- Job: the central body of a three-jaw gear puller. It climbs a forcing screw and pulls three arms with it.
- Datum: the screw's axis, and the plane of the three arm pivots, square to it.
- Screw: M14 × 1.5, on the axis. Keep the threaded height to 20 mm at most, and the underside within 10 mm of the pivot plane, to save stroke and reach.
- Arms: three at 120 degrees. Each swings on an 8 mm bolt lying tangentially, 23 mm from the axis, between two straps whose inner faces are 12 mm apart.
- Each jaw's inner side leans on the yoke about 33 mm from the axis, near pivot level, and slides round it as the arm swings.
- Load: 20 kN up from the screw. Each arm's net pull is 6.7 kN down and 2.8 kN outward, on a line through its pivot; the bolt there carries 8.8 kN.
- Oily, damp workshops; 20,000 a year.

Three arms pull down outside the thread, so they try to turn the boss inside out. Each makes 6,667 N × 16.5 mm = 110 N m, and the wall between two lugs carries 110 / (2 sin 60°) = 64 N m. With a boss 22.5 mm across and 17.5 mm tall, that is about 330 MPa. Untreated C45 yields near there, so the yoke is forged in C45 and then hardened and tempered.

The lugs are 16 mm tall and 12 mm thick. At their roots, 78 N m gives about 170 MPa, and R3 fillets ease the corner.

The die parts at half the lugs' height, with 5 degrees of draft both ways. A 4 mm band at the parting stays upright, so that the straps have a flat to bear on. Each lug ends in an 8 mm radius for the jaw to slide round. The bore is tapped right through, with its mouths chamfered to 14.5 mm, and the pivot holes are drilled 8.4 mm. Blackening and oil keep off rust.

The model, in FreeCAD:

```python
"""Yoke."""

import math

import FreeCAD as App
import Part
from FreeCAD import Vector

ARMS = 3
THREAD_D = 14
PIVOT_HOLE = 8.4  # ISO 273 fine, clear of the radius under the head; no bush
CHEEK = 12  # lugs and jaw eyes: the straps lie parallel, and the short hook passes between them
BOSS_D, BOSS_TOP, BORE_MOUTH = 22.5, 9.5, 14.5
LUG_HEIGHT, LUG_PIVOT = 16, 23
LUG_REACH = 33  # the round end that props the jaw's short leg
TRIM_BAND = 4  # flat land where the flash is trimmed, which the straps bear on
YOKE_DRAFT, YOKE_ROOT_R, YOKE_EDGE_R = 5, 3, 1.5

ORIGIN, UP, DOWN = Vector(0, 0, 0), Vector(0, 0, 1), Vector(0, 0, -1)

arms = [i * 360 / ARMS for i in range(ARMS)]


def top_rim(forging):
    """The edges between a half forging's top and its drafted sides."""
    faces = []
    for face in forging.Faces:
        u0, u1, v0, v1 = face.ParameterRange
        # The flat underside counts too, but its edges all lie at z = 0
        if abs(face.normalAt((u0 + u1) / 2, (v0 + v1) / 2).z) > 0.5:
            faces.append(face)
    return [
        edge
        for edge in forging.Edges
        if edge.CenterOfMass.z > 0.1
        and sum(any(edge.isSame(other) for other in face.Edges) for face in faces) == 1
    ]


def make_plan(z, inset=0):
    """Outline of boss and lugs at height z, with its sides moved in by inset."""
    length = LUG_REACH + LUG_HEIGHT / 2 - inset
    side = CHEEK / 2 - inset
    boss_r = BOSS_D / 2 - inset
    root_r = YOKE_ROOT_R + inset

    # Centre of the root radius, and its bearing from the boss axis
    root_y = side + root_r
    root_x = math.sqrt((boss_r + root_r) ** 2 - root_y**2)
    bearing = math.atan2(root_y, root_x)
    middle = bearing / 2 + 5 * math.pi / 4
    mid_x = root_x + root_r * math.cos(middle)
    mid_y = root_y + root_r * math.sin(middle)

    def on_boss(angle):
        return Vector(boss_r * math.cos(angle), boss_r * math.sin(angle), z)

    pitch = 2 * math.pi / ARMS
    outline = [
        on_boss(-bearing),
        Vector(mid_x, -mid_y, z),
        Vector(root_x, -side, z),
        Vector(length, -side, z),
        Vector(length, side, z),
        Vector(root_x, side, z),
        Vector(mid_x, mid_y, z),
        on_boss(bearing),
        on_boss(pitch / 2),
        on_boss(pitch - bearing),
    ]
    edges = []
    for arm in arms:
        turn = App.Rotation(UP, arm)
        p = [turn.multVec(point) for point in outline]
        edges += [
            Part.Arc(p[0], p[1], p[2]).toShape(),
            Part.LineSegment(p[2], p[3]).toShape(),
            Part.LineSegment(p[3], p[4]).toShape(),
            Part.LineSegment(p[4], p[5]).toShape(),
            Part.Arc(p[5], p[6], p[7]).toShape(),
            Part.Arc(p[7], p[8], p[9]).toShape(),
        ]
    return Part.Wire(edges)


def make_yoke_forging():
    half, band = LUG_HEIGHT / 2, TRIM_BAND / 2
    slope = math.tan(math.radians(YOKE_DRAFT))

    centre = LUG_REACH - half
    start = Vector(centre, -CHEEK, half)
    middle = Vector(centre + half * 0.5**0.5, -CHEEK, half * 0.5**0.5)
    tip = Vector(LUG_REACH, -CHEEK, 0)
    far_low = Vector(centre + 2 * LUG_HEIGHT, -CHEEK, 0)
    far_high = Vector(centre + 2 * LUG_HEIGHT, -CHEEK, half)
    profile = Part.Wire([
        Part.Arc(start, middle, tip).toShape(),
        Part.LineSegment(tip, far_low).toShape(),
        Part.LineSegment(far_low, far_high).toShape(),
        Part.LineSegment(far_high, start).toShape(),
    ])
    lug_end = Part.Face(profile).extrude(Vector(0, 2 * CHEEK, 0))

    # Upper half: boss and lugs, drafted above the land
    land = Part.Face(make_plan(0)).extrude(Vector(0, 0, band))
    drafted = Part.makeLoft(
        [make_plan(band), make_plan(half, (half - band) * slope)], True, True
    )
    yoke = land.fuse(drafted)
    for arm in arms:
        yoke = yoke.cut(lug_end.rotated(ORIGIN, UP, arm))
    yoke = yoke.removeSplitter()
    yoke = yoke.makeFillet(YOKE_EDGE_R, top_rim(yoke))
    yoke = yoke.fuse(yoke.mirror(ORIGIN, UP)).removeSplitter()

    # The boss stands proud on top
    rise = BOSS_TOP - band
    boss = Part.makeCone(BOSS_D / 2, BOSS_D / 2 - rise * slope, rise, Vector(0, 0, band))
    boss = boss.makeFillet(
        YOKE_EDGE_R, [edge for edge in boss.Edges if edge.CenterOfMass.z > BOSS_TOP - 0.1]
    )
    return yoke.fuse(boss).removeSplitter()


# Tapped M14 x 1.5 straight through, without an insert
bottom = -LUG_HEIGHT / 2
mouth_r = BORE_MOUTH / 2
yoke = make_yoke_forging()
yoke = yoke.cut(
    Part.makeCylinder(THREAD_D / 2, BOSS_TOP - bottom + 2, Vector(0, 0, bottom - 1))
)
yoke = yoke.cut(Part.makeCone(mouth_r, 0, mouth_r, Vector(0, 0, BOSS_TOP), DOWN))
yoke = yoke.cut(Part.makeCone(mouth_r, 0, mouth_r, Vector(0, 0, bottom), UP))

pivot = Part.makeCylinder(
    PIVOT_HOLE / 2, 2 * CHEEK, Vector(LUG_PIVOT, -CHEEK, 0), Vector(0, 1, 0)
)
for arm in arms:
    yoke = yoke.cut(pivot.rotated(ORIGIN, UP, arm))

result = yoke.removeSplitter()
Part.show(result)
```
